The swivel motor of a robot stands beside the axis, and this gear takes its drive to the hollow reducer. We build 300 robots a year, with one gear in each.

Datum is the top face of the reducer's input sleeve, heights upward. The sleeve is Ø152 outside, with six M8 threads on Ø134. A fixed tube of Ø110 stands in the middle. The pinion has 20 teeth of module 2.5, spans heights -6 to 27, and its axis is 167.5 from the gear's. The room is Ø308, from 12 below the datum to 41 above.

The gear runs at up to 712 rpm in grease. The worst load comes when the motor's brake falls in: 72 N m at the pinion. Our shop can hob and harden teeth but not grind them, so leave play for distortion.

The centre distance sets the pitch circle: 2 × 167.5 − 50 = 285 mm, which is 114 teeth of module 2.5. The face is 29 wide, 2 mm inside the pinion's at each end, so small height errors cost no contact.

The brake puts 72 / 0.025 = 2,880 N on a tooth, or 2,880 / (29 × 2.5) = 40 MPa before the form factor. The steel is 16MnCr5, case-hardened for wear. Each tooth is cut 0.15 mm thin, since the flanks are only polished after hardening.

A ground pilot, Ø152.04 and 4 deep, centres the gear on the sleeve. The web under the six screws is 15 thick. Above it a recess of Ø244, 10 deep, takes the screw heads and lightens the disc, and still leaves 17 mm of rim under the teeth. The Ø118 bore clears the fixed tube by 4 mm all round.

The part in CadQuery (millimetres):

```python
"""Centre gear. z = 0 is its underside, 4 below the top face of the sleeve; z points up."""

import math
import cadquery as cq

CLEARANCE = {8: 9}
SLIP = 0.04
EDGE = 0.5

PRESSURE_ANGLE, GEAR_THINNING = math.radians(20), 0.06  # in modules

MODULE, COUNT, HEIGHT = 2.5, 114, 29
PITCH_R = MODULE * COUNT / 2
TIP_R = MODULE * (COUNT + 2) / 2
THINNED = round(GEAR_THINNING * MODULE, 2)  # what is taken off each tooth
ROOT = 0.2

REDUCER_INPUT = 152  # diameter of the input gear
SEAT_R = (REDUCER_INPUT + SLIP) / 2
BORE_R = 118 / 2
RECESS_R = 244 / 2
WEB = (4, 19)
BOLT_PCD = 134


def half_tooth(r):
    """Half the angle that an involute tooth takes at the radius."""
    slope = math.acos(min(1, PITCH_R * math.cos(PRESSURE_ANGLE) / r))
    return (math.pi * MODULE / 2 - THINNED) / (2 * PITCH_R) + math.tan(PRESSURE_ANGLE) - PRESSURE_ANGLE - math.tan(slope) + slope


def spot(gap, height, turn_by, side):
    """A point on one side of a gap; height and turn_by are in modules."""
    radius = PITCH_R + MODULE * height
    angle = (2 * gap + 1) * math.pi / COUNT + side * (math.pi / COUNT - half_tooth(radius) - MODULE * turn_by / radius)
    return radius * math.cos(angle), radius * math.sin(angle)


def spur_teeth():
    """The toothed outline as a solid, longer than the gear; a tooth stands on +x."""
    flank = [1.1, 0.5, 0, -0.5, ROOT - 1.25]
    fillet = [(ROOT - 1.25, 0), (0.34 * ROOT - 1.25, 0.31 * ROOT), (-1.25, ROOT)]
    outline = cq.Workplane("XY", origin=(0, 0, -0.5)).moveTo(*spot(0, 1.1, 0, -1))
    for gap in range(COUNT):
        if gap:
            outline = outline.lineTo(*spot(gap, 1.1, 0, -1))
        outline = (
            outline.spline([spot(gap, height, 0, -1) for height in flank[1:]], includeCurrent=True)
            .threePointArc(spot(gap, *fillet[1], -1), spot(gap, *fillet[2], -1))
            .lineTo(*spot(gap, *fillet[2], 1))
            .threePointArc(spot(gap, *fillet[1], 1), spot(gap, *fillet[0], 1))
            .spline([spot(gap, height, 0, 1) for height in flank[-2::-1]], includeCurrent=True)
        )
    return outline.close().extrude(HEIGHT + 1)


blank = (
    cq.Workplane("XZ")
    .polyline(
        [
            (TIP_R - EDGE, 0),
            (TIP_R, EDGE),
            (TIP_R, HEIGHT - EDGE),
            (TIP_R - EDGE, HEIGHT),
            (RECESS_R + EDGE, HEIGHT),
            (RECESS_R, HEIGHT - EDGE),
            (RECESS_R, WEB[1]),
            (BORE_R + EDGE, WEB[1]),
            (BORE_R, WEB[1] - EDGE),
            (BORE_R, WEB[0] + EDGE),
            (BORE_R + EDGE, WEB[0]),
            (SEAT_R, WEB[0]),
            (SEAT_R, EDGE),
            (SEAT_R + EDGE, 0),
        ]
    )
    .close()
    .revolve(360, (0, 0, 0), (0, 1, 0))
)

bolt_holes = (
    cq.Workplane("XY")
    .polarArray(BOLT_PCD / 2, 0, 360, 6)
    .circle(CLEARANCE[8] / 2)
    .extrude(HEIGHT)
)

result = blank.intersect(spur_teeth()).cut(bolt_holes)
```
